Background: in a two-stage planetary track drive, this gear takes torque from the first stage's carrier and drives the second stage's three planets. Datum: its end towards the motor.

- Planets: module 2, 21 teeth, 25°, axes at 39 mm radius, faces from 0.6 to 34.6 mm.
- Carrier: internal spline, module 2, 18 teeth, 25°, tips on 33 mm, roots on 37.5 mm, from 36.9 to 51.4 mm. Its boss, 48 mm across, stops the gear endwise.
- An input shaft passes through. Its 18 mm spline is threaded through at assembly, and its 13 mm neck runs there.
- A bronze ring, 20 x 30 mm, takes the datum face.
- The next gear begins at 52 mm.
- 290 N m at peak, both ways; up to 400 rpm.
- The planets should share the load without tight tolerances.
- Tooth flanks can't be ground. Splash oil. 600 a year.

An axis radius of 39 mm with 21-tooth planets leaves 18 teeth for the sun, the same count and module as the carrier's spline. One hob therefore cuts gear and spline in a single pass from end to end. Over the last 14 mm the tips are turned down from 40 to 37 mm to enter the carrier, and the step so formed is the end stop.

The gear has no bearing. It floats between the three planets and settles where they share the load.

Each planet takes 290 / 3 / 0.018 = 5.4 kN, which puts about 1,150 MPa on the flanks. That calls for 16MnCr5, carburised to 0.4 mm and left unground; each tooth is thinned by 0.08 mm for backlash. The spline sees about 34 MPa.

The 19 mm bore lets the 18 mm shaft spline through and leaves 6 mm under the tooth roots. The teeth run to 36.9 mm, so they still cover the planets when the gear floats by 0.6 mm. Only the thrust face is ground.

CAD program (CadQuery, mm):

```python
"""Second sun."""

import math
import cadquery as cq

SPINDLE_END = 130.5
MODULE = 2
PRESSURE = 25
BACKLASH = 0.08
Z_SUN_2 = 18
WIDTH_2 = 34
WASHER_T = 1
PLAY = 0.2
SUN_MAJOR = 37
BOSS_L = 7.5
PLATE_2 = 16
CHEEK_2 = 6
CARRIER_2_AT = 115
GAP_2 = WIDTH_2 + 2 * (WASHER_T + PLAY)
CARRIER_2_L = PLATE_2 + GAP_2 + CHEEK_2
RING_T = 2
RING_FLOAT = 0.6
SUN_RING_T, RING_SEAT = 3, 2.5  # the sun's ring stays in its recess wherever the sun floats
CARRIER_1_AT = CARRIER_2_AT + CARRIER_2_L + RING_T + RING_FLOAT
SUN_2_AT, SUN_2_L, SUN_2_BORE = SPINDLE_END - RING_SEAT + SUN_RING_T + RING_FLOAT, 51, 19


def tip(teeth):
    return MODULE * (teeth + 2)


SUN_2_W = CARRIER_1_AT - BOSS_L - SUN_2_AT


def toothed(module, teeth, pressure, root, crest, thicker, rounded=0):
    """Involute outline with a tooth on +x; thicker is added to the tooth at the pitch circle, and the crest is rounded to that depth."""
    base = module * teeth / 2 * math.cos(math.radians(pressure))

    def involute(r):
        angle = math.acos(min(1, base / r))
        return math.degrees(math.tan(angle) - angle)

    def point(r, side, turn):
        half = 90 / teeth + math.degrees(thicker / (module * teeth)) + involute(module * teeth / 2) - involute(r)
        angle = math.radians(turn + side * half)
        return r * math.cos(angle), r * math.sin(angle)

    foot, top = max(base, root / 2), crest / 2 - rounded
    radii = [foot + (top - foot) * (k / 5) ** 1.5 for k in range(6)]
    outline = cq.Workplane("XY").moveTo(*point(root / 2, -1, 0))
    for turn in spaced(teeth):
        if foot > root / 2:
            outline = outline.lineTo(*point(foot, -1, turn))
        outline = (
            outline.spline([point(r, -1, turn) for r in radii[1:]], includeCurrent=True)
            .threePointArc(point(crest / 2, 0, turn), point(top, 1, turn))
            .spline([point(r, 1, turn) for r in radii[-2::-1]], includeCurrent=True)
        )
        if foot > root / 2:
            outline = outline.lineTo(*point(root / 2, 1, turn))
        middle = math.radians(turn + 180 / teeth)
        outline = outline.threePointArc(
            (root / 2 * math.cos(middle), root / 2 * math.sin(middle)),
            point(root / 2, -1, turn + 360 / teeth),
        )
    return outline.close()


def spaced(count, start=0):
    return [start + 360 * k / count for k in range(count)]


teeth = Z_SUN_2

blank = (
    cq.Workplane("XY")
    .circle(tip(teeth) / 2)
    .extrude(SUN_2_W)
    .faces(">Z")
    .workplane()
    .circle(SUN_MAJOR / 2)
    .extrude(SUN_2_L - SUN_2_W)
    .faces(">Z")
    .workplane()
    .hole(SUN_2_BORE)
    .faces("<Z or >Z")
    .edges()
    .chamfer(0.5)
)

gear = toothed(MODULE, teeth, PRESSURE, MODULE * (teeth - 2.5), MODULE * (teeth + 2.1), -BACKLASH).extrude(SUN_2_L)

result = blank.intersect(gear)
```
